A set of concentric steel drive shafts runs through a robot's cast aluminium arm, held endways at the rear, and its front bearing needs a carrier in the arm's mouth. The mouth is a 180 mm bore, 21 mm deep, whose first 4 mm belong to the next tube's spigot; the bearing is a sealed ball type, 50 × 72 × 12 mm, about 700 mm from the rear one, and it bears some 100 N. Between 20 and 50 °C the arm grows more than the shafts, and the bearing has to follow without being squeezed; 400 carriers a year.

With only 100 N to bear, the carrier's job is to be concentric. I turn a disc from 6061-T6; being aluminium like the arm, it keeps its press fit when both warm up.

The outside is 180.09 mm. At 16 mm thick, the disc leaves 1 mm between itself and the spigot, so the next tube seats on its own flange.

The bearing's bore is turned to 72.02–72.05 mm and 13 deep, 1 mm deeper than the ring. Over 700 mm and 30 K, aluminium outgrows steel by about 0.23 mm, and the outer ring must slide that far in its seat. In a plain 72 mm bore it couldn't: pressed 0.09 mm over size into an arm about 238 mm across, the disc closes its bore by some 0.017 mm and would grip the ring. Once pressed home, the larger bore leaves a ring of 71.987–72.000 mm a play of 0.003 to 0.046 mm. Behind it a 3 mm lip with a 66 mm opening stops the ring from passing through and clears the shafts.

Bore and outside are turned to the same axis, and the edges have 1 mm lead-ins for pressing.

CAD program (OpenSCAD, mm):

```openscad
// Nose plate. Carries the front bearing of the arm's three shafts

$fn = 360;

LEAD_IN = 1;
PRESS = 0.09;
ARM_MOUTH = 180;
BEARING_61910 = [50, 72, 12];
TUBE_FLOAT = 1;  // the tube bearings' seats are so much deeper than their rings; the front ring slides as the arm warms
NOSE_PLATE_T = 16;
SEAT_OVER = 0.035;  // on the diameter, 0.02 to 0.05: pressing the plate home closes the bore by 0.017, and the ring must still slide

module nose_plate_section() {
    d = BEARING_61910[1];
    w = BEARING_61910[2];
    r_outside = (ARM_MOUTH + PRESS) / 2;
    r_bore = (d - 6) / 2;
    r_seat = (d + SEAT_OVER) / 2;
    z_seat = -w - TUBE_FLOAT;

    polygon([
        [r_outside - LEAD_IN, -NOSE_PLATE_T],
        [r_outside, -NOSE_PLATE_T + LEAD_IN],
        [r_outside, -LEAD_IN],
        [r_outside - LEAD_IN, 0],
        [r_seat + LEAD_IN, 0],
        [r_seat, -LEAD_IN],
        [r_seat, z_seat],
        [r_bore, z_seat],
        [r_bore, -NOSE_PLATE_T + LEAD_IN],
        [r_bore + LEAD_IN, -NOSE_PLATE_T]
    ]);
}

rotate_extrude() nose_plate_section();
```
